In a robot's turret, a stepper hangs under the lid and drives the shoulder by a belt that rises through it. Design the piece that carries the motor and lets the belt be tensioned.

Datum: motor axis, x across, y up.
- Motor: 0.7 kg, pilot 38.1 mm, M4 threads on a 47.14 mm square.
- Wall above: M4 threads at x = −3 and 11, y = 45.8 and 63.8. It begins at y = 30 and backs the part from there up.
- Tensioning: 3 mm along y. A cam above pushes down on the part at y = 70.8 and then backs it.
- Belt pull: up to 250 N upward, 14 mm in front of the wall's face.
- Room: x = −39 to 48 below the lid, whose underside is at y = 29.8 in mid-travel; through the lid only −20 to 23.
- 5 a year.

Everything here lies in one plane, so a flat plate does it: laser-cut from 3 mm 6061-T6 and tumbled. Below the lid it is 60 mm wide, enough to surround the motor's screw square. Above, it narrows to a neck 36 mm wide that passes the lid's opening.

The belt pulls in front of the plate and bends the neck away from the wall, up to the lower screws. The lever to the plate's middle is 12.5 mm, so 250 N give 3.1 N m. Between the slots and beside them 27 × 3 mm are left, with a modulus of 40.5 mm³, so the stress is 77 MPa, far below the alloy's yield.

The pilot sits in a 38.4 mm hole, and the motor's screws have plain 4.5 mm holes. The four wall screws run in upright slots with 3 mm of travel. The neck's top edge is straight and ends at y = 70.8, where the cam bears on it.

The shoulders beside the neck end at y = 28, because the plate must rise 1.5 mm from mid-travel. Shoulders at y = 29.5 would strike the lid after 0.3 mm. That would leave 1.8 mm of travel in all, and hardly any slack for laying the belt on. From y = 28 they rise to 29.5, 0.3 mm under the lid, so the plate has its 3 mm. The motor's own frame, 56.4 mm square, comes nearer: it rises to y = 29.7, 0.1 mm under the lid. Above the motor's screw holes 2.2 mm of plate remain.

The model, in CadQuery:

```python
"""Motor plate. Hangs the shoulder motor under the turret's lid; its slots let the belt be tensioned.
The motor's axis is at x = 0, y = 72.2 here, and the face at z = 3 lies on the wall."""

import cadquery as cq


def corners(width, height, centre=(0, 0)):
    return [(centre[0] + i * width / 2, centre[1] + j * height / 2) for i in (-1, 1) for j in (-1, 1)]


shoulder_motor_at = (0, 72.2)
shoulder_motor_spots = corners(47.14, 47.14, shoulder_motor_at)  # NEMA 23
motor_plate_thick, motor_plate_hole, motor_plate_travel, motor_plate_top = 3, 38.4, 3, 143
belt_middle = 4
motor_plate_spots = corners(14, 18, (belt_middle, 127))
CLEARANCE = {4: 4.5}
low, shoulder = shoulder_motor_at[1] - 30, shoulder_motor_at[1] + 28
half_width, half_neck = 30, 18


def motor_plate_outline():
    """Its shoulders beside the neck stay under the lid when the plate is at the top of its travel."""
    right = [(half_width, low), (half_width, shoulder), (half_neck, shoulder), (half_neck, motor_plate_top)]
    return right + [(-x, y) for x, y in reversed(right)]


plate = (
    cq.Workplane("XY")
    .polyline(motor_plate_outline())
    .close()
    .extrude(motor_plate_thick)
)

neck_roots = cq.selectors.BoxSelector(
    (-half_neck - 1, shoulder - 1, -1), (half_neck + 1, shoulder + 1, motor_plate_thick + 1)
)
plate = plate.edges("|Z").edges(neck_roots).fillet(2)
plate = plate.edges("|Z and (<X or >X)").fillet(3)
plate = plate.edges("|Z and >Y").fillet(4)

plate = (
    plate.faces(">Z")
    .workplane(origin=(0, 0, 0))
    .pushPoints([shoulder_motor_at])
    .hole(motor_plate_hole)
    .pushPoints(shoulder_motor_spots)
    .hole(CLEARANCE[4])
    .pushPoints(motor_plate_spots)
    .slot2D(motor_plate_travel + CLEARANCE[4], CLEARANCE[4], 90)
    .cutThruAll()
)

result = plate
```
